- Purpose: the hook on a cabinet door that a draw latch grabs.
- Axes: x out from the door's skirt, z toward the door's front, y across. z = 0 is the latch's lower pivot.
- Skirt: 1.2 mm steel, its free edge at z = 17.5. Two M3 screws at y = ±7, z = 27.
- The latch's hood reaches over a round nose of 1.5 mm radius centred at x = 8, z = 38, and pulls it toward z = 0 with up to 150 N. Its lip needs 6 mm free between nose and skirt.
- The hood is 28 mm wide inside at its pivot, and narrows to 23 mm at z = 33 and 21 mm at z = 38.
- The fixed latch base ends at z = 16.5 and is 3 mm thick. When someone leans on the door, this part must land on it after 0.5 to 1 mm, so that the seal is not crushed.
- Used outdoors; 3,000 a year.

The pull acts 8 mm out from the skirt and tries to tip the part about its lower end. So the foot matters as much as the hook.

A plate 21 × 12 × 2.5 mm takes the two screws. From its middle a heel runs down to z = 17.2, which does two jobs. It lands on the latch base after 0.7 mm, and it bears on the skirt right down to the skirt's edge. That gives the screws an arm of 9.5 mm: 150 × 8 / 9.5 = 126 N, or 63 N each. With the plate's own edge, 6 mm away, it would be 100 N each.

The hook is a finger 8 mm wide and 3 mm thick, 6.5 mm off the skirt. The pull presses it along its length with 150 / (8 × 3) = 6.3 MPa.

It is die-cast in zinc and painted black. A pocket from behind hollows the thick root, leaving side walls of about 2 mm.

The model, in build123d:

```python
"""Keeper."""

from math import radians, tan
from build123d import *

LATCH_FACE = 19.5
DRAFT = 1
CORE_DRAFT = 2
HOOK, HOOK_R = (8, 38), 1.5
HOOD_TOP = 41.5
BASE_ENDS = (-25, 16.5)
LATCH_HOLE = 3.4
LATCH_SCREW_Y = (-7, 7)
KEEPER_W, KEEPER_H, KEEPER_T, KEEPER_Z = 21, 12, 2.5, 27
HEEL_GAP = 0.7  # the door sinks so far until the keeper's heel lands on the base, its hook still behind the hood's lip
UP = (Align.CENTER, Align.CENTER, Align.MIN)


def drafted(side, width, draft=DRAFT):
    """A block with the side outline (x, z), so wide at x = 0, whose flanks close in along x."""
    reach = LATCH_FACE + 5
    with BuildPart() as block:
        with BuildSketch(Plane.XZ):
            add(side) if isinstance(side, Sketch) else Polygon(*side, align=None)
        extrude(amount=width, both=True)
        with BuildSketch():
            tip = width / 2 - reach * tan(radians(draft))
            Polygon((0, -width / 2), (reach, -tip), (reach, tip), (0, width / 2), align=None)
        extrude(amount=2 * HOOD_TOP, both=True, mode=Mode.INTERSECT)
    return block.part


def keeper_pocket():
    return drafted([(0, KEEPER_Z - 3.5), (7.3, KEEPER_Z - 2.2), (7.3, KEEPER_Z + 3.6), (0, KEEPER_Z + 4)], 4.2, CORE_DRAFT)


(x, z), low, high, heel = HOOK, KEEPER_Z - KEEPER_H / 2, KEEPER_Z + KEEPER_H / 2, BASE_ENDS[1] + HEEL_GAP
with BuildSketch() as hook:
    with BuildLine():
        Polyline((x - HOOK_R, z), (x - HOOK_R, high + 0.5), (0, high), (0, heel), (KEEPER_T, heel + 0.1),
                 (x + HOOK_R, low + 2), (x + HOOK_R, z))
        ThreePointArc((x + HOOK_R, z), (x, z + HOOK_R), (x - HOOK_R, z))
    make_face()
with BuildPart() as keeper:
    with BuildSketch(Plane.YZ):
        with Locations((0, KEEPER_Z)):
            RectangleRounded(KEEPER_W, KEEPER_H, 2.5)
    extrude(amount=KEEPER_T, taper=CORE_DRAFT)
    add(drafted(hook.sketch, 8.2))
    add(keeper_pocket(), mode=Mode.SUBTRACT)
    with Locations([Pos(0, y, KEEPER_Z) * Rot(Y=90) for y in LATCH_SCREW_Y]):
        Cone(LATCH_HOLE / 2, LATCH_HOLE / 2 + 0.15, KEEPER_T, align=UP, mode=Mode.SUBTRACT)

result = keeper.part
```
